- Job: the vessel of a laboratory dropping funnel. It holds 50 mL plus 10 mL of headroom, visibly, and houses the valve's seat.
- Datum: where the vertical axis crosses the valve axis.
- Valve plug: needs a seat with taper 1:5, 11 mm across at the datum, ending 12.5 mm to each side. Its 2 mm cross bore may shift 0.5 mm along the valve axis.
- A 14.5 mm washer turns on the seat's small end face, pressed with 40 N. The plug presses on the seat with 0.5 MPa.
- Handle: sweeps a 19.5 mm radius about the valve axis, its inner side 21 mm from the vertical axis. The vessel mustn't overhang it, and fingers need 10 mm above the flask's rim.
- Flask below and adapters above: standard taper 14/20 (14.5 mm wide end, 20 mm long, 1:10).
- Height up to 220 mm. A clamp steadies the vessel.
- Solvents, acids, 0 to 110 °C; autoclaved empty.
- 3,000 a year, without costly moulds.

Solvents, heat and a visible level call for borosilicate glass 3.3. It is shaped and joined from stock tubes on a glass lathe, so no mould is needed. After annealing, the joints and valve seat are ground and the seat is lapped.

The reservoir is 38 mm across, inside the handle's 21 mm line. With a 1.6 mm wall it holds about 75 mL, and the whole stands 195 mm tall. The valve axis lies 33.5 mm above the flask's rim, leaving 14 mm under the handle.

Ports of 3 mm keep the 2 mm bore open through its 0.5 mm shift. The barrel's wall is at least 2.7 mm between its beaded rims; 0.5 MPa puts about 1.4 MPa into it. R2.5 blends leave no sharp crease where barrel meets neck and stem. The small rim's flat face, out to 13.4 mm, carries the washer.

The drip tip reaches 7.5 mm below the ground cone and is slanted at 30°, so drops leave from one point, clear of the joint.

CAD program (CadQuery, mm):

```python
"""Body. The origin is on the vertical axis, level with the drip tip's lowest point; the brief's datum is at z = 61, and the valve axis runs along x."""

import cadquery as cq
from math import cos, radians, sin, tan

JOINT_D = 14.5
JOINT_LENGTH = 20
JOINT_TAPER = 1 / 10
LEAD_IN = 0.5
TIP_D = 11
TIP_BORE = 8
TIP_SLANT = 30
TIP_EDGE = 0.7
CONE_Z = 7.5
BULB_D = 13
BULB_BORE = 10
BULB_Z = 38.5
WAIST_Z = 42
STEM_D = 10.5
STEM_BORE = 5.5
COCK_Z = 61
PORT_D = 3  # wider than the plug's bore, which moves along as the plug beds in
PORT_REACH = 8
NECK_Z = 81
NECK_BORE = 6.5
NECK_R = 1.5
BELLY_D = 28
BELLY_Z = 87.5
BELLY_R = 25
HIP_Z = 96
HIP_R = 12
RESERVOIR_D = 38
WALL = 1.6
SHOULDER_Z = 168
SHOULDER_R = 13
SOCKET_Z = 173.5
SOCKET_WALL = 2.5
LIP_D = 21.5
LIP_HEIGHT = 4.5
LIP_R = 1.8
HEIGHT = 195
STEP = 0.8  # small steps, and the radius at their roots
BLEND_R = 4
PLUG_D = 11
PLUG_TAPER = 1 / 5
BARREL_END = 12.5
BARREL_WALL = 2.7
SEAL_R = 2.5
SMALL_RIM_D = 17
SMALL_RIM_X = -8
SMALL_RIM_R = 1.8
LARGE_RIM_D = 20.5
LARGE_RIM_X = 6.5
LARGE_RIM_R = 2.8
RIM_RAMP = 1.6
RIM_ROOT_R = 3
TIP_Z = TIP_EDGE - TIP_EDGE / tan(radians(TIP_SLANT))  # the point of the slant, before it is rounded
COCK = (0, 0, COCK_Z)
CONE_TOP = CONE_Z + JOINT_LENGTH
THROAT_Z = SOCKET_Z - WALL


def taper_r(x):
    """Radius of the plug, and of the barrel's bore, at x."""
    return (PLUG_D + PLUG_TAPER * x) / 2


def joint_r(depth):
    """Radius of a ground joint, that far from its wide end."""
    return (JOINT_D - JOINT_TAPER * depth) / 2


def section(corners):
    """A half section from its corners (r, z); a third number rounds that corner."""
    points = [c[:2] for c in corners]
    sketch = cq.Sketch().polygon([*points, points[0]])
    for r, z, radius in (c for c in corners if len(c) == 3):
        sketch.reset().vertices(cq.selectors.NearestToPointSelector((r, z, 0))).fillet(radius)
    return sketch.reset()


def to_axis(corners):
    """An outline closed square to the axis at both ends."""
    return [(0, corners[0][1]), *corners, (0, corners[-1][1])]


def turned(corners, plane="XZ"):
    """The solid of revolution of an outline about the plane's y axis."""
    return (
        cq.Workplane(plane)
        .placeSketch(section(to_axis(corners)))
        .revolve(360, (0, 0, 0), (0, 1, 0))
    )


def inset(corners, wall):
    """The rounded corners between the first and the last, one wall further in."""
    moved = []
    for a, b, c in zip(corners, corners[1:], corners[2:]):
        u, v = (cq.Vector(q[1] - p[1], p[0] - q[0]).normalized() for p, q in ((a, b), (b, c)))
        corner = cq.Vector(b[0], b[1]) - (u + v) * (wall / (1 + u.dot(v)))
        moved.append((corner.x, corner.y, b[2] - wall))
    return moved


RESERVOIR = [
    (STEM_D / 2, NECK_Z, NECK_R),
    (BELLY_D / 2, BELLY_Z, BELLY_R),
    (RESERVOIR_D / 2, HIP_Z, HIP_R),
    (RESERVOIR_D / 2, SHOULDER_Z, SHOULDER_R),
    (joint_r(HEIGHT - SOCKET_Z) + SOCKET_WALL, SOCKET_Z, NECK_R),
]


def body_outside(stock=0):
    """Corners of the glass from the tip up; stock lies on the ground cone."""
    return [
        (TIP_D / 2, TIP_Z),
        (TIP_D / 2, CONE_Z - STEP, STEP),
        (joint_r(JOINT_LENGTH) + stock, CONE_Z),
        (joint_r(0) + stock, CONE_TOP),
        (BULB_D / 2, CONE_TOP + STEP, STEP),
        (BULB_D / 2, BULB_Z, BLEND_R),
        (STEM_D / 2, WAIST_Z, BLEND_R),
        *RESERVOIR,
        (joint_r(LIP_HEIGHT) + SOCKET_WALL, HEIGHT - LIP_HEIGHT, STEP),
        (LIP_D / 2, HEIGHT - LIP_HEIGHT + STEP, LIP_R),
        (LIP_D / 2, HEIGHT, LIP_R),
    ]


def body_inside(stock=0):
    """Corners of the room from the tip up; stock lies in the ground socket."""
    return [
        (TIP_BORE / 2, TIP_Z),
        (TIP_BORE / 2, CONE_Z, BLEND_R),
        (BULB_BORE / 2, CONE_TOP, BLEND_R),
        (BULB_BORE / 2, BULB_Z - STEP, BLEND_R),
        (STEM_BORE / 2, WAIST_Z - STEP, BLEND_R),
        (PORT_D / 2, COCK_Z - PORT_REACH, BLEND_R),
        (PORT_D / 2, COCK_Z + PORT_REACH, BLEND_R),
        (NECK_BORE / 2, NECK_Z + WALL / 3, BLEND_R),
        *inset(RESERVOIR, WALL),
        (joint_r(HEIGHT - THROAT_Z) - stock, THROAT_Z, WALL),
        (joint_r(LEAD_IN) - stock, HEIGHT - LEAD_IN),
        (joint_r(0) + LEAD_IN, HEIGHT),
    ]


def barrel_outside():
    """Corners (r, x) of the barrel and its two beaded rims, from the small end."""
    return [
        (SMALL_RIM_D / 2, -BARREL_END, SMALL_RIM_R),
        (SMALL_RIM_D / 2, SMALL_RIM_X - RIM_RAMP, SMALL_RIM_R),
        (taper_r(SMALL_RIM_X) + BARREL_WALL, SMALL_RIM_X, RIM_ROOT_R),
        (taper_r(LARGE_RIM_X) + BARREL_WALL, LARGE_RIM_X, RIM_ROOT_R),
        (LARGE_RIM_D / 2, LARGE_RIM_X + RIM_RAMP, LARGE_RIM_R),
        (LARGE_RIM_D / 2, BARREL_END, LARGE_RIM_R),
    ]


def barrel_inside(stock=0):
    """Corners (r, x) of the barrel's bore and its two lead-ins; stock lies in the taper."""
    return [
        (taper_r(-BARREL_END) + LEAD_IN, -BARREL_END),
        (taper_r(LEAD_IN - BARREL_END) - stock, LEAD_IN - BARREL_END),
        (taper_r(BARREL_END - LEAD_IN) - stock, BARREL_END - LEAD_IN),
        (taper_r(BARREL_END) + LEAD_IN, BARREL_END),
    ]


across = cq.Plane(origin=COCK, xDir=(0, 0, 1), normal=(0, 1, 0))
slant = cq.Plane(
    origin=(-TIP_D / 2, 0, TIP_Z),
    xDir=(0, 1, 0),
    normal=(-sin(radians(TIP_SLANT)), 0, cos(radians(TIP_SLANT))),
)

body = turned(body_outside())
# Barrel with its rims, the seals that blend it into neck and stem, and its bore
body = body.union(turned(barrel_outside(), across)).edges("%BSPLINE").fillet(SEAL_R)
body = body.cut(turned(barrel_inside(), across))
# Room, from the tip through both ports to the socket
body = body.cut(turned(body_inside()))
# Drip tip, slanted and fire-polished
body = body.cut(cq.Workplane(slant).rect(4 * TIP_D, 4 * TIP_D).extrude(-TIP_D))
body = body.faces("<Z").edges().fillet(TIP_EDGE)

result = body
```
